Background: a toddler's toy has two slide switches, one for volume and one for language, each worked by a knob through the shell. One knob should serve both, which makes 200,000 a year.

Heights from the switch's board:
- Switch frame: top at 4.5 mm. Its lever, 2 mm along the travel and 1.5 mm wide, ends at 8.5 mm.
- Shell: inner face at 13.25 mm, outer face at 15 mm, in a recess 16.6 x 9 mm.
- Slots in the shell: both 7.2 mm wide with ends of about 2.6 mm radius; 13.1 mm long for volume, 11.1 mm for language.
- Wheel arch, inside the shell: its wall is 2 mm thick and reaches 21.5 mm from the wheel's axis, which lies 21.5 mm to the rear of the slots' middle and 21 mm below it.

The volume switch has three positions and the language switch two, all 2 mm apart. The slot, not the switch, must stop the knob. No gap may open beside the knob at either end of its travel, and it can't be pulled out. Small fingers must be able to push it.

The longer slot sets the length. For 4 mm of travel in 13.1 mm the knob is 9 mm long, which leaves 0.05 mm at each end; the same knob then moves 2.1 mm in the short slot. It is 6.6 mm wide, 0.3 mm clear on each side.

Behind the shell lies a flange of 17.6 x 8.6 mm, 1.1 mm thick. With the knob at its end stop the flange still covers the slot's far end by 0.2 mm on the centre line, and it keeps the knob from being pulled out. With knob and slots rounded at 2.6 mm it would fall 0.03 mm short at the slot's corners, and 0.2 mm short when the knob is pushed to one side. So the knob is rounded at 3.1 mm, and the shell's designer is asked to round both slots at 3.3 mm instead of 2.6 mm; the flange then covers the corners by at least 0.15 mm, wherever the knob is pushed.

The flange also needs room at the wheel arch. At the rear end of the volume slot its lower corner would run 0.1 mm into the arch's wall, or 0.3 mm with the knob pushed down, and the slot wouldn't stop the knob there. A flange trimmed to clear the wall would uncover the slot's lower corner at the other end of the travel when the knob is pushed up. So the shell's designer is asked for a relief 0.7 mm deep in the arch's wall on the volume side, beside the flange and run on to the arch's inner end so that the mould draws; the flange then clears it by 0.4 mm, and 1.3 mm of wall remains. The language knob stays clear without one.

A fork reaches down to 4.65 mm, just over the switch's frame. Its pocket is 2.2 mm along the travel, so the lever follows with little play.

The knob stands 5 mm above the recess, with two shallow grooves across its top for grip. It is injection-moulded ABS, cored out from below against sinking. The core over the lever alone would leave 3.9 mm of solid plastic at each end of the knob, which would sink. So there are two more pockets from below, one beside each end of the fork, 0.9 mm along the travel, 2 mm across and as high as the core; they leave 0.8 mm of plastic at least and about 2.6 mm at most. The mould parts under the flange, out of sight.

The model, in build123d:

```python
"""Slider knob. About its middle, with z the distance from the body's middle plane."""

import math
from build123d import *

WALL = 2.5  # body and head shells
DRAFT = 0.7  # degrees, wherever no other is given
GAP = 0.3  # round buttons, doors and whatever passes through a shell
FLANK_BOARD_AT = 24
KNOB_L = 9
KNOB_W = 6.6
KNOB_R = 3.1  # in slots rounded at 3.3, whose corners the flange covers
KNOB_TOP = 44
SLIDER_FLOOR = 39
SLIDER_STEP = 2
KNOB_SEAT, KNOB_FLANGE_T = SLIDER_FLOOR - 0.7 * WALL - 0.15, 1.1
CUT = Mode.SUBTRACT
TOP = Plane.XY


def rect(u0, u1, v0, v1, r=0):
    return [(u0, v0, r), (u1, v0, r), (u1, v1, r), (u0, v1, r)]


def slope(depth, degrees=DRAFT):
    return abs(depth) * math.tan(math.radians(degrees))


def corners(points):
    """Each corner of (u, v, radius) points, with the ways to its two neighbours."""
    spots = [Vector(*p[:2]) for p in points]
    for k, (spot, p) in enumerate(zip(spots, points)):
        yield spot, (spots[k - 1] - spot).normalized(), (spots[(k + 1) % len(spots)] - spot).normalized(), p[2] if len(p) > 2 else 0


def grown(points, by):
    """The outline moved outward."""
    turn = math.copysign(1, sum(a[0] * b[1] - a[1] * b[0] for a, b in zip(points, [*points[1:], points[0]])))
    out = []
    for spot, back, on, r in corners(points):
        n0, n1 = Vector(-back.Y, back.X) * turn, Vector(on.Y, -on.X) * turn
        moved = spot + (n0 + n1) * (by / (1 + n0.dot(n1)))
        out.append((moved.X, moved.Y, r and max(r + math.copysign(1, turn * on.cross(back).Z) * by, 0.2)))
    return out


def outline(points, smooth=False):
    """A closed wire: a spline through the points, or lines with rounded corners."""
    if smooth:
        return Wire([Edge.make_spline([Vector(*p[:2]) for p in points], periodic=True, parameters=list(range(len(points) + 1)))])
    bends = []
    for spot, back, on, r in corners(points):
        half = math.radians(back.get_angle(on)) / 2
        leg = r / math.tan(half)
        bends.append((spot + back * leg, r and spot + (back + on).normalized() * (r / math.sin(half) - r), spot + on * leg))
    edges = []
    for (start, crest, end), following in zip(bends, [*bends[1:], bends[0]]):
        edges += [Edge.make_three_point_arc(start, crest, end)] if crest else []
        edges.append(Edge.make_line(end, following[0]))
    return Wire(edges)


def prism(plane, points, w0, w1, draft=DRAFT, smooth=False):
    """The outline at depth w0, drawn to w1 and narrowing by the draft."""
    if not draft:
        return Solid.extrude(Face(plane.offset(w0) * outline(points, smooth)), plane.z_dir * (w1 - w0))
    return Solid.make_loft([plane.offset(w0) * outline(points, smooth), plane.offset(w1) * outline(grown(points, -slope(w1 - w0, draft)), smooth)], ruled=True)


def pill(at, long, wide):
    return rect(at[0] - long / 2, at[0] + long / 2, at[1] - wide / 2, at[1] + wide / 2, wide / 2 - 0.2)


seat, fork = KNOB_SEAT, FLANK_BOARD_AT + 4.65
with BuildPart() as knob:
    add(prism(TOP, rect(-KNOB_L / 2, KNOB_L / 2, -KNOB_W / 2, KNOB_W / 2, KNOB_R), seat, KNOB_TOP, 1))
    fillet(knob.edges().group_by(Axis.Z)[-1], 1.4)
    with Locations(*[Location((x, 0, KNOB_TOP + 0.15), (90, 0, 0)) for x in (-1.1, 1.1)]):
        Cylinder(0.65, KNOB_W + 1, mode=CUT)  # grip
    add(prism(TOP, pill((0, 0), KNOB_L + 4 * SLIDER_STEP + 2 * GAP, KNOB_W + 2), seat, seat - KNOB_FLANGE_T, 0))  # flange
    add(prism(TOP, rect(-2.5, 2.5, -3.2, 3.2), seat - 1, fork))  # fork over the switch's lever
    add(prism(TOP, rect(-1.1, 1.1, -1.9, 1.9), fork, fork + 3.95, 0.5), mode=CUT)
    add(prism(TOP, rect(-0.7, 0.7, -1.7, 1.7), fork, KNOB_TOP - 2, 0.6), mode=CUT)  # cored out
    add([prism(TOP, rect(x, x + 0.9, -1, 1), seat - KNOB_FLANGE_T, KNOB_TOP - 2, 0.6) for x in (-3.5, 2.6)], mode=CUT)  # and beside the fork, so that the ends don't sink

result = knob.part
```
